A ring-shaped foil diaphragm needs a seat under its inner rim. The seat stays on the motor when the diaphragm is changed. Datum: top face of the steel pole, 25.3 mm across.

- The pole has a centre hole, 12 mm across and 3 mm deep. A levelling film, 0.5 mm thick with a 12.2 mm bore, lies on the pole.
- The foil's flat underside must lie 2.5 mm up. Its bore is 10 mm, and it is clamped out to 16 mm diameter with 330 N.
- Beyond that the foil moves and needs 0.3 mm of air. It is flat to 11.3 mm radius, then slopes down by 0.4 mm in 1.3 mm.
- A coil former of 25.7 mm bore moves around the part.
- The piece that clamps the foil has a 7.6 mm spigot, which this part must guide down to 0.45 mm below the datum. An M3 screw runs up the axis.

The steel reaches 80 °C. Quantity: 20,000 a year.

The foil must sit flat and stay there under steady clamping at 80 °C, so I mould the ring in PBT-GF30. The seat carries 330 N on about 112 mm², or 3 MPa.

The disc is 2.0 mm thick, which with the 0.5 mm film brings the foil to 2.5 mm. Its 24 mm diameter keeps it 0.85 mm clear of the moving former.

A hub of 11.8 mm goes 2 mm into the pole, with 0.1 mm a side for glue. Its 7.8 mm bore runs the full height and guides the spigot with 0.1 mm a side. The bore's top and the hub's foot are chamfered by 0.4 mm.

Outside 16 mm the face drops 0.3 mm over a 0.9 mm ramp, runs level, and then slopes down parallel to the foil, so the air space stays even. A 1.2 mm radius at the start of the ramp keeps the foil from bending over a sharp edge.

The model, in CadQuery:

```python
"""Inner ring. Bears the foil's inner rim and guides the spigot of the piece that clamps it; its hub is glued in the pole, so it stays at a change of diaphragm.

Z = 0 is the foil's seat, 2.5 mm above the pole's top face; the hub points down.
"""

import cadquery as cq

PLAY = 0.2
LEAD_IN = 0.4
PILOT_D = 12
COIL_D = 25.8
FOIL = 0.05
FREE_IN_D = 16
V_W = 3.2
V_TIP_W = 0.6
V_DEPTH = 0.4
RAMP_R = 1.2
CHAMBER = 0.3
RAMP = 0.9
CARRIER_T = 2.5
SHIM_T = 0.5
HUB_L = 2.5
V_R = (COIL_D - FOIL) / 2
INNER_RING_T = CARRIER_T - SHIM_T
BULLET_D = 24
SPIGOT_D = 7.6


def chamber_wall(rim_d, end_d, air=CHAMBER):
    """Points that follow half the diaphragm at a distance, from a clamped rim toward the tip of the V."""
    way = 1 if rim_d > end_d else -1
    shoulder = V_R + way * V_W / 2
    drop = abs(shoulder - end_d / 2) * 2 * V_DEPTH / (V_W - V_TIP_W)
    return [(rim_d / 2, 0), (rim_d / 2 - way * RAMP, air), (shoulder, air), (end_d / 2, air - drop)]


bore, hub, foot = (SPIGOT_D + PLAY) / 2, (PILOT_D - PLAY) / 2, -INNER_RING_T - HUB_L
inner = (
    cq.Workplane("XZ")
    .polyline([(bore, 0), *chamber_wall(FREE_IN_D, BULLET_D, -CHAMBER),
               (BULLET_D / 2, -INNER_RING_T), (hub, -INNER_RING_T), (hub, foot), (bore, foot)])
    .close()
    .revolve(360, (0, 0, 0), (0, 1, 0))
)
inner = inner.faces(">Z").edges(cq.selectors.RadiusNthSelector(-1)).fillet(RAMP_R)
inner = inner.faces(">Z").edges(cq.selectors.RadiusNthSelector(0)).chamfer(LEAD_IN)
inner = inner.faces("<Z").edges(cq.selectors.RadiusNthSelector(-1)).chamfer(LEAD_IN)

result = inner
```
